We need a holder for the front guide sensor of a tape-following cart, 20 a year. The sensor is 196 mm wide, 38 high and 17 deep, weighs 220 g and must stand upright, facing forward.

Take the middle of the sensor's back as datum, at the level of the floor plate's top. The sensor's centreline is 18 mm above that. Two M4 screws come through it from the front at x ±85 on the centreline and reach 4 mm past its back. Its plug, 12 mm across, sticks out of the back at x −55, 6 mm above the centreline.

The floor plate starts 1 mm behind the sensor's back and has M4 threads at x ±60, 24 mm behind it. Those screws are driven from above. The cart works in a misted room and rolls over slab joints.

The sensor needs an upright face and the floor plate a level one, so an angle does it: one laser-cut blank of S235 with a single bend, powder coated against the mist.

Thickness follows from the sensor's screws. They reach only 4 mm past its back, and 4 mm of steel gives an M4 thread more than five turns, without nuts that nobody could hold behind the sensor.

The upright leg is 35 mm high. Its lowest 8 mm curve away into the bend, so its flat face backs 27 of the sensor's 38 mm, with the screws well inside that. At 190 mm wide, it leaves 8 mm of metal outside each sensor screw. A 14 mm hole passes the plug. The foot reaches 36 mm back, with 4.5 mm holes at x ±60. Their screw heads end about 12 mm behind the bend's curve, so they sit on flat metal and a key reaches them from above.

CAD program (CadQuery, mm):

```python
"""Tape bracket."""

import cadquery as cq

SIDES = (1, -1)  # right, left
CLEAR = {3: 3.4, 4: 4.5, 5: 5.5, 6: 6.6, 8: 9, 10: 11, 12: 13.5, 14: 15.5}  # clearance holes, ISO 273
SKIRT_Z = 27
FLOOR_T = 4
FLOOR_Z = SKIRT_Z + FLOOR_T
TAPE_SENSOR, TAPE_Z, TAPE_HOLE_X, TAPE_PLUG, TAPE_BRACKET_T = (196, 17, 38), 49, 85, (-55, 6), 4
TAPE_FOOT = (60, 24)


def strip(height, depth, t):
    """The section of a bent sheet with its outer corner at the origin, with an inside radius of t."""
    return (
        cq.Workplane("YZ")
        .moveTo(0, height)
        .lineTo(0, 2 * t)
        .tangentArcPoint((2 * t, 0), relative=False)
        .lineTo(depth, 0)
        .lineTo(depth, t)
        .lineTo(2 * t, t)
        .tangentArcPoint((t, 2 * t), relative=False)
        .lineTo(t, height)
        .close()
    )


def tape_seat(y, z, side):
    """The holes for a tape sensor's screws and plug, in an upright leg that starts at y; side is 1 here, and -1 would mirror the plug's hole."""
    leg = cq.Workplane("XZ", origin=(0, y, z))
    screws = leg.pushPoints([(s * TAPE_HOLE_X, 0) for s in SIDES]).circle(4 / 2).extrude(-TAPE_BRACKET_T)
    plug = leg.center(side * TAPE_PLUG[0], TAPE_PLUG[1]).circle(14 / 2).extrude(-TAPE_BRACKET_T)
    return screws.union(plug)


rise = TAPE_Z - FLOOR_Z
foot_holes = (
    cq.Workplane("XY")
    .pushPoints([(s * TAPE_FOOT[0], TAPE_FOOT[1]) for s in SIDES])
    .circle(CLEAR[4] / 2)
    .extrude(TAPE_BRACKET_T)
)

result = (
    strip(rise + TAPE_SENSOR[2] / 2 - 2, 36, TAPE_BRACKET_T)
    .extrude(TAPE_HOLE_X + 10, both=True)
    .cut(foot_holes)
    .cut(tape_seat(0, rise, 1))
)
```
